This is the body of a 1 kg indoor teaching robot. Datum: middle of the deck's top, x forward, z up, floor at z −53. Two gearmotors sit inside, mounting faces 35 mm either side of centre, shafts at x 19, z −19.5. Each has a 7.0 boss on the shaft, a 4.0 peg 11.2 behind it, and two M3 screws 20.6 behind, 17.5 apart in height. Wheel hubs begin 38 out. On top go a battery and four M3 posts on 98 x 55. A caster bracket hangs from two press-in studs (3.0 holes) at x −0.5 and 8; it also bears up at x −53.5, with 50 N at the caster. A grommet needs a 21 x 8 slot across at x −46. Each end has a 45 degree face, centred 61.1 out and 4.4 down, with two M3 screws 15 apart, for a camera and a 0.2 kg sensor. We need 2,000 a year.

Every interface lies on a flat face, so one laser-cut, folded sheet can carry them all. I use 5052-H32, which bends at a radius equal to its thickness. At 2 mm the skirts' outsides are 37 from centre, 1 mm clear of the hubs.

The skirts reach 33.5 down, which leaves 3.65 mm below the lower motor screw holes, and their ends are cut away at about 45 degrees. The end flaps slope at 45 degrees, then hang upright. Slots 1.5 wide and 5.5 deep part them from the skirts; the skirt's bend takes only the outer 4 mm, so each folds freely.

The shaft hole is 7.4 and the peg hole 4.2, so boss and peg locate the motor with little play. The slope holes lie 3 mm from the bends, where folding would pull them out of round, so they are drilled afterwards. Green anodising finishes it.

CAD program (FreeCAD, mm):

```python
"""Chassis. Deck with two skirts and two end flaps; origin in the middle of the deck's top."""

import math
import FreeCAD as App
import Part
from FreeCAD import Vector

SHEET, BEND_R = 2, 2
M3_CLEAR = 3.2
STUD_HOLE = 3
MID_X, DECK_Z = -19, 53  # middle of the deck's top face, measured from the floor under the axle, as are HARNESS_SLOT_X, CASTER_X, AXLE_Z and the two slope places; the solid itself is drawn from the deck
CHASSIS_L, CHASSIS_W, CHASSIS_H = 131, 74, 33.5
SKIRT_L, SKIRT_END_H, SKIRT_FOOT_L, SKIRT_R = 107, 14, 69, 3
RELIEF_W, RELIEF_DEPTH = 1.5, 5.5
SLOPE, FLAP_CHAMFER, FLAP_R = 45, 5, 1.5
SLOPE_SETBACK = (BEND_R + SHEET) * math.tan(math.radians(SLOPE / 2))
SLOPE_X = SKIRT_L / 2 + RELIEF_W + SLOPE_SETBACK  # where deck and slope meet
SLOPE_RUN = CHASSIS_L / 2 - SLOPE_X
POST_X, POST_Y = 49, 27.5  # lower standoffs
POSTS = [(i * POST_X, j * POST_Y) for i in (-1, 1) for j in (-1, 1)]
HARNESS_SLOT_X = -65
HARNESS_SLOT_L = 21
HARNESS_SLOT_W = 8
SHAFT_HOLE, PEG_HOLE = 7.4, 4.2
WHEEL_D = 67
AXLE_Z = WHEEL_D / 2
TT_SCREW_X, TT_SCREW_PITCH, TT_PEG_X = -20.6, 17.5, -11.2
CASTER_X = -50
Z_HOLES = (30.5, 39)
ARM_SCREW_Y = 7.5
X, Y, Z = Vector(1, 0, 0), Vector(0, 1, 0), Vector(0, 0, 1)
ARM_PLACE, SENSOR_PLACE = [App.Placement(Vector(MID_X + i * (SLOPE_X + SLOPE_RUN / 2), 0, DECK_Z - SLOPE_RUN / 2), App.Rotation(Y, i * SLOPE)) for i in (1, -1)]


def outline(*corners, along):
    """A closed upright face through corners (u, z) or (u, z, radius), with u along the given axis."""
    edges, ends = [], []
    for before, corner, after in zip(corners[-1:] + corners[:-1], corners, corners[1:] + corners[:1]):
        a, p, b = [along * c[0] + Z * c[1] for c in (before, corner, after)]
        if len(corner) > 2:
            radius = corner[2]
            to_a, to_b = (a - p).normalize(), (b - p).normalize()
            angle = to_a.getAngle(to_b) / 2
            setback = radius / math.tan(angle)
            middle = p + (to_a + to_b).normalize() * (radius / math.sin(angle) - radius)
            first, last = p + to_a * setback, p + to_b * setback
            edges.append(Part.Arc(first, middle, last).toShape())
        else:
            first = last = p
        ends.append((first, last))
    for this, following in zip(ends, ends[1:] + ends[:1]):
        edges.append(Part.LineSegment(this[1], following[0]).toShape())
    return Part.Face(Part.Wire(Part.sortEdges(edges)[0]))


def bent_section(*middle, along):
    """The section of a bent sheet whose middle plane runs through these corners."""
    ways = [(Vector(*b) - Vector(*a)).normalize() for a, b in zip(middle, middle[1:])]
    sides = {1: [], -1: []}
    for corner, before, after in zip(middle, ways[:1] + ways, ways + ways[-1:]):
        mitre = Vector(-before.y - after.y, before.x + after.x, 0) * (SHEET / 2 / (1 + before.dot(after)))
        turn = before.cross(after).z
        for side, corners in sides.items():
            point = Vector(*corner) + mitre * side
            corners.append((point.x, point.y) + ((BEND_R + SHEET * (turn * side < 0),) if abs(turn) > 0.01 else ()))
    return outline(*sides[1], *sides[-1][::-1], along=along)


def extrude_both(profile, way):
    """Extrude a face by this vector to each side."""
    return profile.translated(way * -1).extrude(way * 2)


def slot(x, y, length, width):
    """A cutter through the deck for a round-ended slot that runs along y."""
    r, reach = width / 2, (length - width) / 2
    a, b = Vector(x - r, y - reach, 0), Vector(x + r, y - reach, 0)
    c, d = Vector(x + r, y + reach, 0), Vector(x - r, y + reach, 0)
    edges = [
        Part.Arc(a, Vector(x, y - length / 2, 0), b),
        Part.LineSegment(b, c),
        Part.Arc(c, Vector(x, y + length / 2, 0), d),
        Part.LineSegment(d, a),
    ]
    return Part.Face(Part.Wire([e.toShape() for e in edges])).extrude(Vector(0, 0, -SHEET))


SKIRT_HOLES = [(d, x - MID_X, AXLE_Z - DECK_Z + dz) for d, x, dz in [(SHAFT_HOLE, 0, 0), (PEG_HOLE, TT_PEG_X, 0), (M3_CLEAR, TT_SCREW_X, TT_SCREW_PITCH / 2), (M3_CLEAR, TT_SCREW_X, -TT_SCREW_PITCH / 2)]]
STUDS = [(CASTER_X - MID_X + x, 0) for x in Z_HOLES]

half, foot, end, side = SKIRT_L / 2, SKIRT_FOOT_L / 2, CHASSIS_L / 2, CHASSIS_W / 2
knee = SLOPE_X - SHEET / 2 * math.tan(math.radians(SLOPE / 2))
flap = [(knee, -SHEET / 2), (end - SHEET / 2, knee - end), (end - SHEET / 2, -CHASSIS_H)]
skirt = [(half, 1), (half, -SKIRT_END_H, SKIRT_R), (foot, -CHASSIS_H, SKIRT_R)]
face = [(side, 1), (side, FLAP_CHAMFER - CHASSIS_H, FLAP_R), (side - FLAP_CHAMFER, -CHASSIS_H, FLAP_R)]
both = lambda corners: [(-c[0], *c[1:]) for c in corners[::-1]] + corners

skirts = extrude_both(bent_section(*both([(side - SHEET / 2, -SHEET / 2), (side - SHEET / 2, -CHASSIS_H)]), along=Y), X * half)
skirts = skirts.common(extrude_both(outline(*both(skirt), along=X), Y * (side + 1)))

chassis = extrude_both(bent_section(*both(flap), along=X), Y * side)
chassis = chassis.common(extrude_both(outline(*both(face), along=Y), X * (end + 1)))
chassis = chassis.cut(Part.makeBox(SKIRT_L, CHASSIS_W, SHEET, Vector(-half, -side, -SHEET)))
chassis = chassis.fuse(skirts).removeSplitter()

cuts = [slot(i * (SKIRT_L + RELIEF_W) / 2, j * side, 2 * RELIEF_DEPTH, RELIEF_W) for i in (-1, 1) for j in (-1, 1)]
for x, y in POSTS:
    cuts.append(Part.makeCylinder(M3_CLEAR / 2, SHEET, Vector(x, y, -SHEET)))
for x, y in STUDS:
    cuts.append(Part.makeCylinder(STUD_HOLE / 2, SHEET, Vector(x, y, -SHEET)))
cuts.append(slot(HARNESS_SLOT_X - MID_X, 0, HARNESS_SLOT_L, HARNESS_SLOT_W))
for d, x, z in SKIRT_HOLES:
    cuts.append(Part.makeCylinder(d / 2, CHASSIS_W, Vector(x, -side, z), Y))
for slope in (ARM_PLACE, SENSOR_PLACE):
    place = App.Placement(Vector(-MID_X, 0, -DECK_Z), App.Rotation()) * slope
    for y in (-ARM_SCREW_Y, ARM_SCREW_Y):
        hole = Part.makeCylinder(M3_CLEAR / 2, SHEET + 2, Vector(0, y, -SHEET - 1))
        cuts.append(hole.transformed(place.toMatrix()))

result = chassis.cut(cuts).removeSplitter()
Part.show(result)
```
